We need a rear landing foot for a small three-rotor aircraft, 100 a year. It hangs under a flat arm 13 mm wide, whose underside is 44 mm above the ground. Measured forward from the tail rotor's axis, two M3 screws pass up through it at 17 mm and at 3 mm behind the axis, and two 2.5 mm dowels stand 2.5 mm out of the arm at 11 and 3 mm. The screws also hold the rotor's hinge on top of the arm, so their clamp must last. The foot takes 48 N upward in a hard landing, which should bend the arm as little as possible, and it lives outdoors in the sun.

To keep the arm's lever short, the foot touches the ground 8.75 mm ahead of the rotor's axis, between its two screws. It is a curved spur, 9 mm thick throughout, that widens from a rounded tip to about 13 mm at the top. At 14 mm height it is 6 mm deep and the load is 4.25 mm off its centre: 48 / 54 + 204 / 54 gives about 5 MPa.

A 4 mm flange spreads to both screws, with 4.5 mm holes for brass limiters, so the clamp doesn't rest on plastic. One dowel sits in a round 2.6 mm hole and the other in a slot 3.2 mm long, which forgives an error in the printed spacing.

The constant thickness lets it print solid in ASA on its flat side, without supports, with the layers along the spur.

CAD program (FreeCAD, mm):

```python
"""Tail foot."""

import FreeCAD as App
import Part
from FreeCAD import Vector

LIMITER_HOLE = 4.5
DOWEL_PRINT = 2.6
DOWEL_FLOAT = 0.6  # in a print, one hole of a pair is a slot, longer by this much
LEAD_IN = 0.4  # chamfer on seats and bores
ARM_Z, ARM_T = 44, 3
TAIL_SCREWS, TAIL_DOWELS = (-17, 3), (-11, -3)  # along y from the tail rotor
TONGUE_T = 4
SPUR = [(1.5, -10.5, -7), (14, -7.5, -1.5), (28, -9, -0.6), (ARM_Z - TONGUE_T, -13.4, -0.6)]
SPUR_W, SPUR_EAR = 9, 4.5
SPUR_Y = (SPUR[0][1] + SPUR[0][2]) / 2
UP = Vector(0, 0, 1)


def lead_in(d, mouth):
    """Chamfers the mouth of a hole that runs down from the given point."""
    return Part.makeCone(d / 2 + LEAD_IN, d / 2 - LEAD_IN, 2 * LEAD_IN, mouth, -UP)


def tail_dowel_seats():
    """The room for the tail's dowels in a print, up from z = 0: the rear one locates it in a round hole, and the front one clocks it in a slot."""
    r = DOWEL_PRINT / 2
    section = Part.Face(Part.makePolygon([
        Vector(0, 0, 0),
        Vector(r + LEAD_IN, 0, 0),  # lead-ins
        Vector(r, 0, LEAD_IN),
        Vector(r, 0, ARM_T),
        Vector(0, 0, ARM_T),
        Vector(0, 0, 0),
    ]))
    # half of the slot is one straight side and one round end
    side = section.translated(Vector(0, -DOWEL_FLOAT / 2, 0)).extrude(Vector(0, DOWEL_FLOAT, 0))
    end = section.revolve(Vector(0, 0, 0), UP, 180).translated(Vector(0, DOWEL_FLOAT / 2, 0))
    half = side.fuse(end)
    slot = half.fuse(half.rotated(Vector(0, 0, 0), UP, 180)).removeSplitter()
    hole = section.revolve(Vector(0, 0, 0), UP, 360)
    return Part.makeCompound([
        slot.translated(Vector(0, TAIL_DOWELS[0], 0)),
        hole.translated(Vector(0, TAIL_DOWELS[1], 0)),
    ])


# profile of the spur and its tongue, on the side x = -SPUR_W / 2
x = -SPUR_W / 2
front_points, rear_points = ([Vector(x, row[k], row[0]) for row in SPUR] for k in (1, 2))
front, rear = Part.BSplineCurve(), Part.BSplineCurve()
front.interpolate(front_points)
rear.interpolate(rear_points)
tip = Part.Arc(front_points[0], Vector(x, SPUR_Y, 0), rear_points[0])
y_min, y_max = TAIL_SCREWS[0] - SPUR_EAR, TAIL_SCREWS[1] + SPUR_EAR
tongue = Part.makePolygon([
    rear_points[-1],
    Vector(x, y_max, ARM_Z - TONGUE_T),
    Vector(x, y_max, ARM_Z),
    Vector(x, y_min, ARM_Z),
    Vector(x, y_min, ARM_Z - TONGUE_T),
    front_points[-1],
])
profile = Part.Wire([tip.toShape(), rear.toShape()] + tongue.Edges + [front.toShape()])
foot = Part.Face(profile).extrude(Vector(SPUR_W, 0, 0))

for y in TAIL_SCREWS:
    mouth = Vector(0, y, ARM_Z)
    foot = foot.cut(Part.makeCylinder(LIMITER_HOLE / 2, TONGUE_T, mouth, -UP))
    foot = foot.cut(lead_in(LIMITER_HOLE, mouth))

place = App.Placement(Vector(0, 0, ARM_Z), App.Rotation(Vector(0, 1, 0), 180))
foot = foot.cut(tail_dowel_seats().transformed(place.toMatrix()))

result = foot
Part.show(result)
```
